This arm joins a robot's chassis to its thigh and carries the whole leg. 240 a year, indoors. Datum: swing point; x along the arm, z up square to it, in mm.

- Swing pin: 3 mm, its top tilted 25° from z toward the thigh, between bearings 14.8 apart.
- A 3 mm gear sheet lies 2.25 to 5.25 above the swing point, square to that pin, with a 2.5 mm drive pin 9 ahead.
- Lift axis: x 62, along y. Two bearings, 8 × 3, with flanges on faces at y −7.2 and 3.8.
- Thigh: hollow ball, inner radius 13.8, round the lift axis. Its slot, y −4.4 to 8.2, needs guarding from above.
- Lift servo: shaft (41.1, −1.8), case 23.5 × 8 × 17, top at y 4, M2 holes at x 20.9 and 48.9. It gives off 1.3 W.
- Spring pin: 2 mm, 8.5 below the lift axis.
- A cover must be located on it, and three leads tied near x 14.
- Loads: 6.4 N up at 199 from the swing axis; 0.81 N m at either joint.

Bearing seats, gear centres and a warm servo meet in this part, so it is one piece of aluminium. It holds reamed seats and M2 threads, and it spreads the servo's heat. At 240 a year it is milled from bar. All that sets the lift gears' centres is cut in one set-up.

A solid hub takes the swing pin at its 25° tilt, with a slot across it for the gear sheet and small collars that touch only the bearings' inner rings. The middle is a plate 4.1 mm thick with a window for the servo. Its corners are relieved, since the cutter leaves a radius of 1.6 mm.

The front is a fork with a bearing in each cheek, opened by a 36 mm disc cutter. Above it a curved bar, 1.4 mm thick and 4.1 wide, runs under the thigh's slot, which is 12.6 wide. The gaps left beside it, 4.1 and 4.4 mm, are too narrow for a finger. Two lugs on top, 3 mm long, key the cover. The neck is left low, for the cable tie.

The model, in CadQuery:

```python
"""Hip yoke. One piece of aluminium from the swing's hub to the fork with the lift bearings. The lift servo goes in from -y, top first, and is bedded in heat paste: the yoke is its heat sink."""

import math
import cadquery as cq

SLOPE = 25  # the arm, and the sleeve that covers it, rise at this angle
SLEEVE = 62
SERVO_X = (-18, 5.5)
SERVO_W = 8
TAB_Z = (-5.5, -4.3)
TAB_HOLES = (-20.25, 7.75)
MODULE = 0.8
PINION_TEETH = 20
WHEEL_TEETH = 32
CENTRE_PLAY = 0.15  # the centres are opened so far: with each wheel's teeth thinned by 0.03 that makes 0.17 of backlash, and a servo may sit 0.2 too near without binding
GEAR_CENTRES = MODULE * (PINION_TEETH + WHEEL_TEETH) / 2 + CENTRE_PLAY
SECTOR_Z = (0.75, 3.45)
SECTOR_SHEET = 3
DRIVE_ARM = 9
DRIVE_EYE = 3
SECTOR_PLAY = 0.15
PIN_D, LEVER_PIN_D, SPRING_PIN_D = 3, 2.5, 2  # headed pins in the bearings, DIN 1472 grooved pins for the others
BEARING_D = 8
FLANGE_W = 0.6
COLLAR_D = 4.4
END_PLAY = 0.1
BEARING_SEAT = BEARING_D - 0.01  # reamed for a press fit; a flange and the piece beside it keep every bearing in its seat
SEAT_LEAD = 0.2
SERVO_Y = 4  # top of the lift servo, so far beside the leg's middle plane
LIFT_SERVO_DIP = 5
SPRING_ARM = 8.5
YOKE_Y, YOKE_Z, FORK_Y, WEB_Y, WINDOW_PLAY = (-7.2, 3.8), (-9.2, 5.4), (-4.9, 1.5), -3.8, 0.15
TONGUE_Z, HUB_R, EAR_R, CHEEK_R, SWING_HUB_BACK = (-8.2, 4.4), 6, 2.4, 11.2, -3.5
NECK_END, BRIDGE_X, BRIDGE_TOP = 17.3, (51.3, 55.5), 1.5  # between the neck and the bridge to the second cheek, the yoke is a plate
HORN_R, HORN_TO = (11.2, 12.6), 102  # a curved bar keeps fingers out of the ball's slot from above, to so many degrees from straight back
SMALL_R, LARGE_R, DISC_D, DISC_Z = 1.6, 2.6, 36, (-6, 3)  # the inside corners that the mills leave, and the disc cutter that opens the fork
YOKE_LUGS = (21, 45)
LUG_L = 3
LUG_TOP = 9.3
TIE_LAND = 1.8
NEST = 0.3
PLATE_T, PLATE_GAP = 2, 16


def sin(angle):
    return math.sin(math.radians(angle))


def cos(angle):
    return math.cos(math.radians(angle))


def leg_of(radius, x):
    """The other leg of a right triangle: a ball's radius at x from its centre."""
    return math.sqrt(round(radius**2 - x**2, 9))


def across(width, middle=0):
    return middle - width / 2, middle + width / 2


def grown(span, by):
    return span[0] - by, span[1] + by


def tipped(points, angle):
    """Points (x, z) turned about y, +x going down."""
    return [(x * cos(angle) + z * sin(angle), z * cos(angle) - x * sin(angle)) for x, z in points]


def block(x, y, z):
    return cq.Workplane("XY").box(x[1] - x[0], y[1] - y[0], z[1] - z[0], centered=False).translate((x[0], y[0], z[0]))


def round_y(d, y, x=0, z=0):
    return cq.Workplane("XZ", origin=(x, y[1], z)).circle(d / 2).extrude(y[1] - y[0])


def funnel(d, depth, lead=0.3):
    """A hole that goes down from its mouth at the origin, with a lead-in."""
    points = [(0, 0.5), (d / 2 + lead, 0.5), (d / 2 + lead, 0), (d / 2, -lead), (d / 2, -depth), (0, -depth)]
    return cq.Workplane("XZ").polyline(points).close().revolve(360, (0, 0, 0), (0, 1, 0))


def facing_y(tool, side, x, y, z):
    """Turned so that its z points along +y or -y, and put in its place."""
    return tool.rotate((0, 0, 0), (1, 0, 0), -90 * side).translate((x, y, z))


def upright(tool):
    """From the hip's level frame, seen from the sleeve."""
    return tool.rotate((0, 0, 0), (0, 1, 0), SLOPE)


HUB_H = PLATE_GAP / 2 - FLANGE_W  # the swing bearings' inner faces lie so far above and below the hip
SWING_SERVO_Z = PLATE_GAP / 2 + PLATE_T + TAB_Z[1]  # the swing servo hangs shaft down, its tabs on the upper plate
LIFT_SERVO_X, LIFT_SERVO_Z = SLEEVE - GEAR_CENTRES * cos(LIFT_SERVO_DIP), -GEAR_CENTRES * sin(LIFT_SERVO_DIP)
PLATE_Y = SERVO_Y + TAB_Z[1], YOKE_Y[1]  # the lift servo's tabs lie on this plate
YOKE_HUB_H = HUB_H - 0.4
SWING_SLOT = grown((SWING_SERVO_Z - SECTOR_Z[1], SWING_SERVO_Z - SECTOR_Z[1] + SECTOR_SHEET), SECTOR_PLAY)
SWING_SLOT_END = DRIVE_ARM + DRIVE_EYE + NEST - 0.3  # the centre of its round end
OPENING_X, OPENING_Z = tuple(LIFT_SERVO_X + x for x in grown(SERVO_X, WINDOW_PLAY)), across(SERVO_W + 2 * WINDOW_PLAY, LIFT_SERVO_Z)
OPENING_CORNERS = [(x, z) for x in grown(OPENING_X, -1.1) for z in grown(OPENING_Z, -1.1)]  # relieved for the case's square corners


def side():
    """The yoke's +y face, drawn on in (x, z); extrusions go towards -y."""
    return cq.Workplane("XZ", origin=(0, YOKE_Y[1], 0))


def round_corners(body, radius, *near):
    for x, z in near:
        body = body.edges("|Y").edges(cq.selectors.NearestToPointSelector((x, 0, z))).fillet(radius)
    return body


def from_lift_axis(radius, angle):
    """In the yoke's side view, so many degrees up from straight back."""
    return SLEEVE - radius * cos(angle), radius * sin(angle)


def yoke_side(depth):
    """The outline in (x, z): the swing's hub, two chords round the servo with the sleeve's lugs, the horn, the bearing's eye and the spring's ear."""
    (bottom, top), (under, over), (rear, front) = YOKE_Z, TONGUE_Z, (across(LUG_L, x) for x in YOKE_LUGS)
    hub_top, hub_foot = (YOKE_HUB_H * cos(SLOPE) - TIE_LAND) / sin(SLOPE), (-bottom - YOKE_HUB_H * cos(SLOPE)) / sin(SLOPE)
    hub = tipped([(hub_top, YOKE_HUB_H), (SWING_HUB_BACK, YOKE_HUB_H), (SWING_HUB_BACK, -YOKE_HUB_H), (hub_foot, -YOKE_HUB_H)], SLOPE)
    neck, notch, heel, ear = (rear[0], TIE_LAND), (front[1], over - 0.3), (SLEEVE - HORN_R[1], under), (SLEEVE - 2 * EAR_R, under)
    horn = (
        side().polyline([(SLEEVE, 0), from_lift_axis(30, HORN_TO), (0, 30), (0, 0)]).close().extrude(depth)
        .intersect(side().moveTo(SLEEVE, 0).circle(HORN_R[1]).extrude(depth))
    )
    chords = [
        (SLEEVE, 0), (SLEEVE, notch[1]), notch, (front[1], LUG_TOP), (front[0], LUG_TOP), (front[0], top),
        (rear[1], top), (rear[1], LUG_TOP), (rear[0], LUG_TOP), neck, *hub,
        (OPENING_X[1], bottom), heel, ear, (SLEEVE - EAR_R * sin(30), -SPRING_ARM - EAR_R * cos(30)),
        (SLEEVE + EAR_R, -SPRING_ARM), (SLEEVE + EAR_R, 0),
    ]
    body = side().polyline(chords).close().extrude(depth).union(horn)
    for z, r in ((0, HUB_R), (-SPRING_ARM, EAR_R)):
        body = body.union(side().moveTo(SLEEVE, z).circle(r).extrude(depth))
    body = body.cut(
        side()
        .moveTo(*from_lift_axis(HUB_R, 120))
        .threePointArc(from_lift_axis(HUB_R, 80), from_lift_axis(HUB_R, 45))
        .tangentArcPoint(from_lift_axis(HORN_R[0], 45), relative=False)
        .threePointArc(from_lift_axis(HORN_R[0], 80), from_lift_axis(HORN_R[0], 120))
        .close()
        .extrude(depth)
    )
    body = round_corners(body, SMALL_R, notch, (SLEEVE - leg_of(HORN_R[1], notch[1]), notch[1]), (front[0], top), (rear[1], top))
    return round_corners(body, LARGE_R, neck, hub[0], heel, ear, (SLEEVE + EAR_R, -leg_of(HUB_R, EAR_R)))


def second_cheek(depth):
    """In (x, z), with its bridge: all of it lies inside the thigh's ball, and the leads pass over the bridge."""
    cheek = (
        yoke_side(depth)
        .intersect(side().moveTo(SLEEVE, 0).circle(CHEEK_R).extrude(depth))
        .intersect(side().moveTo(BRIDGE_X[0], BRIDGE_TOP - 30).rect(30, 30, centered=False).extrude(depth))
        .union(
            side().moveTo(SLEEVE - HUB_R, 0)
            .threePointArc((SLEEVE, HUB_R), (SLEEVE + HUB_R, 0))
            .close().extrude(depth)
        )
    )
    return round_corners(cheek, LARGE_R, (SLEEVE - leg_of(HUB_R, BRIDGE_TOP), BRIDGE_TOP))


def yoke_window(depth):
    return (
        side().moveTo(sum(OPENING_X) / 2, LIFT_SERVO_Z)
        .rect(OPENING_X[1] - OPENING_X[0], OPENING_Z[1] - OPENING_Z[0])
        .extrude(depth)
        .union(side().pushPoints(OPENING_CORNERS).circle(SMALL_R).extrude(depth))
    )


disc_x, slot_z = BRIDGE_X[1] + DISC_D / 2, sum(SWING_SLOT) / 2
yoke = (
    yoke_side(YOKE_Y[1] - WEB_Y)
    .cut(block((NECK_END, 100), (-20, PLATE_Y[0]), (-20, 20)))
    .union(second_cheek(YOKE_Y[1] - YOKE_Y[0]))
    .cut(yoke_window(20))
    .cut(round_y(DISC_D, FORK_Y, disc_x, DISC_Z[0]))
    .cut(round_y(DISC_D, (FORK_Y[0], PLATE_Y[0]), disc_x, DISC_Z[1]))
    .cut(block((BRIDGE_X[1], 100), (FORK_Y[0], PLATE_Y[0]), DISC_Z))
    .union(upright(cq.Workplane("XY").circle(COLLAR_D / 2).extrude(HUB_H - END_PLAY, both=True)))
)

# for the swing's sector
yoke = yoke.cut(upright(block((-10, SWING_SLOT_END), (-10, 10), SWING_SLOT)))
yoke = yoke.cut(upright(round_y(SWING_SLOT[1] - SWING_SLOT[0], (-10, 10), SWING_SLOT_END, slot_z)))

for x, d, z in ((0, PIN_D, HUB_H - END_PLAY), (DRIVE_ARM, LEVER_PIN_D, YOKE_HUB_H)):
    yoke = yoke.cut(upright(funnel(d, 2 * HUB_H, SEAT_LEAD).translate((x, 0, z))))
for face, y in zip((-1, 1), YOKE_Y):
    yoke = yoke.cut(facing_y(funnel(BEARING_SEAT, YOKE_Y[1] - YOKE_Y[0], SEAT_LEAD), face, SLEEVE, y, 0))
yoke = yoke.cut(facing_y(funnel(SPRING_PIN_D, 20, SEAT_LEAD), -1, SLEEVE, YOKE_Y[0], -SPRING_ARM))
for x in TAB_HOLES:
    yoke = yoke.cut(round_y(2, PLATE_Y, LIFT_SERVO_X + x, LIFT_SERVO_Z))

result = yoke
```
